- Latches a sliding battery tube to an ROV's frame, and keeps it from turning as its plug engages. A tether fixed to the battery pulls it aft with 250 N; this part passes that on.
- Datum: the battery's axis.
- Battery: a neck 84 mm across and 10 mm wide behind an 88 mm shoulder, with an M5 thread straight below the axis.
- Frame: a ring plate just ahead, with M5 threads 19 mm either side and 51 mm below.
- Two thumb screws go there, threaded M5 over the last 7 mm and waisted to 3.7 mm over the 10 mm before. Undone, they must stay in this part.
- Two rails, 12 mm wide, 45 mm either side, tops 45 mm below. The battery may turn 0.3° at most.
- From 2.5 mm below the rails' tops downward keep within 31 mm of the middle, where trim weights pass. The ground is 70 mm below.
- Sea water. 250 a year.

The shoulder pushes this foot aft and the thumb screws hold it, so it works as a short, thick lever. I mill it from 6061 flat bar, 10 mm thick to fill the neck, and anodise it.

A 42 mm arc fits the neck up to 28 mm below the axis. If the 250 N came in at that top edge, 23 mm above the screws, the bending stress across the 60 mm belly would be 250 x 23 / 817 = 7 MPa.

Shoulders reach 49 mm out over both rails with 0.2 mm of play. At 45 mm from the middle that lets the battery turn by 0.25°. The belly below is 30 mm to each side, clear of the trim weights, and ends 11 mm above the ground.

Each thumb-screw hole is threaded for only the rear 2.8 mm and opened to 5.5 mm ahead of that. Undone, the screw's thread draws back into that room and stays there. A vertical 5.5 mm hole takes the screw that fixes the foot to the battery.

The part in CadQuery (millimetres):

```python
"""Battery foot: y runs up from the ground, with the battery's axis at x = 0, y = 70, and z runs forward from the rear face. So UP points forward here, DOWN aft and AFT up."""

import math
import cadquery as cq


def tan(degrees):
    return math.tan(math.radians(degrees))


THREAD = 5  # major diameter
CLEAR = 5.5
POINT = 118

KEEL_X = 51
KEEL_Z = 25
BATTERY_Z = 70
FOOT_SEAT_D = 84
FOOT_THICK = 10
BELLY_X, BELLY_LOW = 30, 11  # half the belly's width, and its height above the ground: the trim weights pass beside it
FOOT_PLAY, FOOT_TOP = 0.2, 42  # the foot's shoulders ride on the rails, which keys the battery within 0.3 degrees before its socket meets the plug
LATCHES, LATCH_THREAD = [(19, 19), (-19, 19)], 7  # (x, y) of two thumb screws; undone, their threads draw back into the foot and stay there


def both_halves(right):
    """The whole of a symmetric polygon, from the corners of its right half."""
    return [*right, *((-x, y) for x, y in right[::-1])]


shoulder = KEEL_Z + FOOT_PLAY
seat = math.sqrt((FOOT_SEAT_D / 2) ** 2 - (BATTERY_Z - FOOT_TOP) ** 2)
corners = both_halves([
    (BELLY_X, BELLY_LOW),
    (BELLY_X, shoulder),
    (KEEL_X - 2, shoulder),
    (KEEL_X - 2, shoulder + 6),
    (seat + 5, FOOT_TOP),
])

foot = cq.Workplane("XY").polyline(corners).close().extrude(FOOT_THICK).edges("|Z").fillet(3.2)

battery_seat = cq.Workplane("XY").center(0, BATTERY_Z).circle(FOOT_SEAT_D / 2).extrude(FOOT_THICK)
foot = foot.cut(battery_seat)

threads = cq.Workplane("XY").pushPoints(LATCHES).circle(THREAD / 2).extrude(FOOT_THICK)
foot = foot.cut(threads)

# clearance bores from the front face, with their drill points
bottom = FOOT_THICK - LATCH_THREAD - 0.2
clearance = (
    cq.Workplane("XZ")
    .polyline([
        (0, FOOT_THICK),
        (CLEAR / 2, FOOT_THICK),
        (CLEAR / 2, bottom),
        (0, bottom - CLEAR / 2 / tan(POINT / 2)),
    ])
    .close()
    .revolve(360, (0, 0, 0), (0, 1, 0))
)
for x, y in LATCHES:
    foot = foot.cut(clearance.translate((x, y, 0)))

# upright bore from the belly into the battery's seat
upright = (
    cq.Workplane("XZ", origin=(0, BELLY_LOW, FOOT_THICK / 2))
    .circle(CLEAR / 2)
    .extrude(-(BATTERY_Z - FOOT_SEAT_D / 2 - BELLY_LOW + 1))
)
foot = foot.cut(upright)

result = foot
```
